Along the rear of a router's table, eight cross tubes, 100 mm wide and 150 mm high, end in one plane. Measured from the table's left end their centres are at 75, 525, 1,025, 1,475, 1,625, 2,075, 2,575 and 3,025 mm, and the table is 3,100 mm long. One part, 100 a year, must tie these ends together and back three stop blocks that the sheet is pushed against by hand. The blocks touch the same plane from 94 to 148 mm above the tubes' underside, with their pins at 441, 1,391 and 2,491 mm. Each block also lies against the side of the tube to its right. Below each block a 42 mm round flange must be turned with a spanner from behind to set the stop.

Tying eight tube ends and backing three blocks calls for a continuous strip, while the spanner calls for openings. I laser a strip of 8 mm S235, 3,100 x 150 mm, so it covers the tubes' full height and can be welded to each. On the tubes at 525, 1,475 and 2,575 mm the left side stays free of weld, because a fillet in that corner would hold the block off the strip.

Three notches are open at the bottom, 120 mm wide and 92 mm high. They end 2 mm below the blocks, so each block still bears on solid plate over its whole height. A band of 58 mm stays above each notch.

The notches aren't centred on the pins. They reach 90 mm to the left and only 30 mm to the right, because a cross tube begins 34 mm to the right of each pin. The spanner swings on the free side. The upper corners have 10 mm radii. Laser cutting gives outline and notches in one go.

CAD program (build123d, mm):

```python
"""Rear edge bar."""

import math
from functools import cache
from build123d import *

PLATE = 8  # welded plate
TABLE_L = 3100
ZONE_L = TABLE_L / 2
GRID_COLUMNS = (-700, -250, 250, 700)
CROSS_W = 100
CROSS_H = 150
CROSS_X = [zone + x for zone in (ZONE_L / 2, ZONE_L * 1.5) for x in GRID_COLUMNS]
STOP_REACH = 34
STOP_X = [CROSS_X[k] - CROSS_W / 2 - STOP_REACH for k in (1, 3, 6, 0)]
STOP_NOTCH = (-90, 30, 92)  # in the rear edge bar, for a spanner: x0, x1, height
BACK = (0, 1, 0)
UP = (0, 0, 1)
CUT = Mode.SUBTRACT


def outline(points):
    """A face through (x, y) or (x, y, corner radius)."""
    marks = []
    for before, here, after in zip([points[-1], *points], points, [*points[1:], points[0]]):
        corner, radius = Vector(here[:2]), here[2] if len(here) > 2 else 0
        a, b = (Vector(before[:2]) - corner).normalized(), (Vector(after[:2]) - corner).normalized()
        half = math.radians(a.get_angle(b)) / 2
        reach = radius / math.tan(half)
        marks.append([corner + a * reach, corner + (a + b).normalized() * (radius / math.sin(half) - radius), corner + b * reach] if radius else [corner])
    edges = []
    for mark, following in zip(marks, [*marks[1:], marks[0]]):
        edges += [Edge.make_three_point_arc(*mark)] if len(mark) > 1 else []
        edges += [Edge.make_line(mark[-1], following[0])] if (mark[-1] - following[0]).length > 1e-6 else []
    return Face(Wire(edges))


def oblong(x0, x1, y0, y1, radius=0):
    return outline([(x0, y0, radius), (x1, y0, radius), (x1, y1, radius), (x0, y1, radius)])


def along_y(sketch, y0, y1, mode=Mode.ADD):
    """Extrudes a sketch in x and z."""
    extrude(Plane.XZ.offset(-y0) * sketch, y1 - y0, dir=BACK, mode=mode)


def along_z(sketch, z0, z1, mode=Mode.ADD):
    extrude(Plane.XY.offset(z0) * sketch, z1 - z0, dir=UP, mode=mode)


def block(x0, x1, y0, y1, z0, z1, mode=Mode.ADD):
    along_z(oblong(x0, x1, y0, y1), z0, z1, mode)


@cache
def make_rear_edge_bar():
    """It backs the rear stops. From the middle of its length (the table's left end is at x = -1550), on the face against the tubes, at their underside."""
    x0, x1, top = STOP_NOTCH
    with BuildPart() as bar:
        block(-TABLE_L / 2, TABLE_L / 2, 0, PLATE, 0, CROSS_H)
        for x in STOP_X[:3]:
            along_y(Pos(x - TABLE_L / 2) * oblong(x0, x1, -top, top, 10), 0, PLATE, CUT)
    return bar.part


result = make_rear_edge_bar()
```
